- Holds the base of a simulator's steering wheel between two upright steel ears.
- Datum: centre of the wheel base's screw pattern, at its underside; y points forward, away from the driver.
- Wheel base: four M6 threads, 80 mm across by 90 mm along, screwed from below. It stands from y -97 to 91 and is stiff.
- Ears: inner faces 170 mm apart, with M8 bolts at y 11 and y 61, 32 mm below the datum.
- The structure underneath reaches up to 55 mm below the datum.
- The driver pulls down with 300 N at the wheel, 277 mm behind the datum.
- Indoors, shaken by the motion; hands and knees come near the edges.
- 300 a year.

At 300 a year this is a sheet part: 3 mm steel, laser cut, with both sides and the front edge folded down. The corners stay open, so nothing is welded.

The sides stand between the ears and take the M8 bolts. They are 47 mm deep, which leaves 8 mm above the structure below. The plate is 169 mm wide: at 170 mm, exactly the gap between the ears, it would have no room for paint or for the folds' tolerance. The bolts draw the ears against it, by 0.5 mm on each side.

The wheel's pull levers the base about its front screws and presses on the plate's rear edge: 300 × 322 / 132 = 732 N. The bending grows from that edge forward, so the sides start only 18 mm deep, stay so for 45 mm, and reach full depth at 75 mm. The weakest section is where the shallow part ends: 732 N × 45 mm = 33 N·m, about 60 MPa.

The top is 174 mm long, with four 6.6 mm holes for the base. The front wall also has two 16 mm holes.

Hands and knees come near the edges. The sides and the front wall end in six lower corners, and the rear two face the driver. Left square, they would not be safe, so all six are rounded to 5 mm, and all cut edges are deburred.

The part in build123d (millimetres):

```python
"""Wheel plate. The brief's datum lies at x 0, y -103, z 733 here; y points forward and z up."""

from build123d import *

CLEAR = {3: 3.4, 4: 4.5, 5: 5.5, 6: 6.6, 8: 9}
SHEET = 3
DECK_W, DECK_TOP, DECK_FROM, DECK_TO, DECK_SKIRT = 169, 733, -190, -16, 47  # 1 narrower than the gap between the ears, for paint and folds
DECK_R = 5  # the lower corners, near hands and knees; all cut edges are deburred
DECK_BOLTS, BASE_SCREWS, DECK_HOLES = [(-92, 701), (-42, 701)], (80, 90), (70, 16)


def folded_section(points, t, plane, radius=None):
    """A sheet's section: points follow one face, and the metal lies to their left. Bends have one thickness of inside radius, if none is given."""
    radius = radius or t
    face = [Vector(p) for p in points]
    ways = [(b - a).normalized() for a, b in zip(face, face[1:])]
    lefts = [Vector(-w.Y, w.X) for w in ways]
    back = [p + (a + b) * (t / (1 + a.dot(b))) for p, a, b in zip(face, lefts[:1] + lefts, lefts + lefts[-1:])]
    with BuildSketch(plane) as sketch:
        with BuildLine():
            Polyline(face + back[::-1], close=True)
        make_face()
        for k, (a, b) in enumerate(zip(ways, ways[1:]), 1):
            inner, outer = (back[k], face[k]) if a.cross(b).Z > 0 else (face[k], back[k])
            fillet(sketch.vertices().sort_by_distance(inner)[0], radius)
            fillet(sketch.vertices().sort_by_distance(outer)[0], radius + t)
    return sketch.sketch


def outline(points, plane, radius=0, sharp=()):
    """A polygon whose corners are rounded, but for those numbered in sharp."""
    with BuildSketch(plane) as sketch:
        with BuildLine():
            Polyline(points, close=True)
        make_face()
        if radius:
            fillet([sketch.vertices().sort_by_distance(Vector(p))[0] for k, p in enumerate(points) if k not in sharp], radius)
    return sketch.sketch


def grid(x, y):
    return [(i * x / 2, j * y / 2) for i in (-1, 1) for j in (-1, 1)]


def pan(width, top, skirt, open_end, shut_end):
    """A plate with both side edges and one end folded down."""
    way = 1 if shut_end > open_end else -1
    sides = [(width / 2, top - skirt), (width / 2, top), (-width / 2, top), (-width / 2, top - skirt)]
    end = [(shut_end, top - skirt), (shut_end, top), (open_end, top)][::way]
    with BuildPart() as part:
        extrude(Pos(0, open_end) * folded_section(sides, SHEET, Plane.XZ), abs(shut_end - open_end) - 2 * SHEET, dir=(0, way, 0))
        extrude(folded_section(end, SHEET, Plane.YZ), width / 2 - 2 * SHEET, both=True)
    return part.part


DECK_Y = (DECK_FROM + DECK_TO) / 2

with BuildPart() as part:
    add(pan(DECK_W, DECK_TOP, DECK_SKIRT, DECK_FROM, DECK_TO))
    low = DECK_TOP - DECK_SKIRT
    extrude(outline([(DECK_FROM, DECK_TOP - 18), (DECK_FROM + 45, DECK_TOP - 18), (DECK_FROM + 75, low), (DECK_FROM, low)], Plane.YZ), DECK_W, both=True, mode=Mode.SUBTRACT)
    # Each side's rear and front corner, and the front wall's corner next to it
    corners = [(Axis.X, DECK_W / 2, DECK_FROM, DECK_TOP - 18), (Axis.X, DECK_W / 2, DECK_TO - 2 * SHEET, low), (Axis.Y, DECK_W / 2 - 2 * SHEET, DECK_TO, low)]
    fillet([part.edges().filter_by(axis).sort_by_distance((side * x, y, z))[0] for side in (1, -1) for axis, x, y, z in corners], DECK_R)
    with Locations(Plane.YZ), Locations(DECK_BOLTS):
        Cylinder(CLEAR[8] / 2, 2 * DECK_W, mode=Mode.SUBTRACT)
    with BuildSketch(Plane.XY.offset(DECK_TOP)):
        with Locations((0, DECK_Y)), Locations(grid(*BASE_SCREWS)):
            Circle(CLEAR[6] / 2)
    extrude(amount=-SHEET, mode=Mode.SUBTRACT)
    with BuildSketch(Plane.XZ.offset(-DECK_TO)):
        with Locations((0, DECK_TOP - DECK_SKIRT / 2)), GridLocations(DECK_HOLES[0], 0, 2, 1):
            Circle(DECK_HOLES[1] / 2)
    extrude(amount=SHEET, mode=Mode.SUBTRACT)

result = part.part
```
